The job is to seal a smooth 15 mm steel tube, a flowmeter probe, where it leaves a gas main. Twice a year the fitter eases the nut by half a turn and draws the probe back until its closed end plugs the seal, holding it all the way: at 16 bar the gas pushes it outward with 1.6 × 177 mm² = 280 N. On the last 78 mm the open window near its tip spans the seal, and some gas escapes. Then the fitter shuts the ball valve under the body, and only then lifts the probe out, cleans it and puts it back, perhaps at another depth. The tube must not be scored. The seal is renewed on site with spanners.

It sits in a steel body. Heights are from the upper edge of the body's cone:
- above it, a bore of 19 mm;
- below it, the cone narrows at 30 degrees to the axis and reaches a 15.2 mm passage at -3.3 mm;
- a steel ring with a flat end, 18.9 mm outside and 15.1 mm inside, presses from above. It is slit through on one side, 0.8 mm wide, so that the nut's cone closes it on the tube and it holds the probe against the gas. It touches at 11 mm when the nut is hand-tight and can follow 3 mm further down.

The ring pushes with up to 4.2 kN. Gas is at 16 bar, 24 bar on test, -40 to 200 °C.

Quantity: 3,000 a year, plus spares.

A steel ferrule would bite into the tube, score it and fix its depth. PTFE doesn't bite, slides when eased and stands 200 °C; glass filling limits its creep. The ring is turned.

Its nose has the body's own 30 degree angle, so the push from above wedges it inward onto the tube. The nose is 2.5 mm long, while the cone is 3.3 mm. It therefore bears on the cone and doesn't bottom at the passage. Its tip is cut off square, which leaves a small land in place of a feather edge.

The straight part is 19 mm outside, 15 mm inside and 11 mm long, and fills the space between body and tube. At full push it may see 4,200 / 107 mm² = 39 MPa. Free PTFE would flow away under that, so it must have steel round it. The widest gap in that steel is the ring's slit: closed on the tube, it is still 0.8 - π × 0.1 = 0.5 mm wide, and a little PTFE will creep in there. As it settles, the 3 mm of travel lets the nut be drawn up again.

Chamfers at both ends of the bore let the tube in without shaving the PTFE.

The model, in CadQuery:

```python
"""Ferrule. Shut in by body, steel ring and tube, it turns the nut's push into a seal; the nut has 3 of take-up.
It is renewed with the probe out and the valve shut."""

from math import radians, tan
import cadquery as cq

TUBE_D = 15
NIP = 0.04
FERRULE_D = 19
FERRULE_L = 11
FERRULE_NOSE = 2.5
CONE_ANGLE = 30


def section(*points):
    """Half section through (diameter, z) points, to revolve about z."""
    return cq.Workplane("XZ").polyline([(d / 2, z) for d, z in points]).close()


nose, top = FERRULE_D - 2 * FERRULE_NOSE * tan(radians(CONE_ANGLE)), FERRULE_L + NIP
ferrule = section(
    (TUBE_D, 0.5 - FERRULE_NOSE), (TUBE_D + 0.6, -FERRULE_NOSE), (nose, -FERRULE_NOSE), (FERRULE_D, 0),
    (FERRULE_D, top), (TUBE_D + 0.8, top), (TUBE_D, top - 0.7),
).revolve(360, (0, 0, 0), (0, 1, 0))

result = ferrule
```
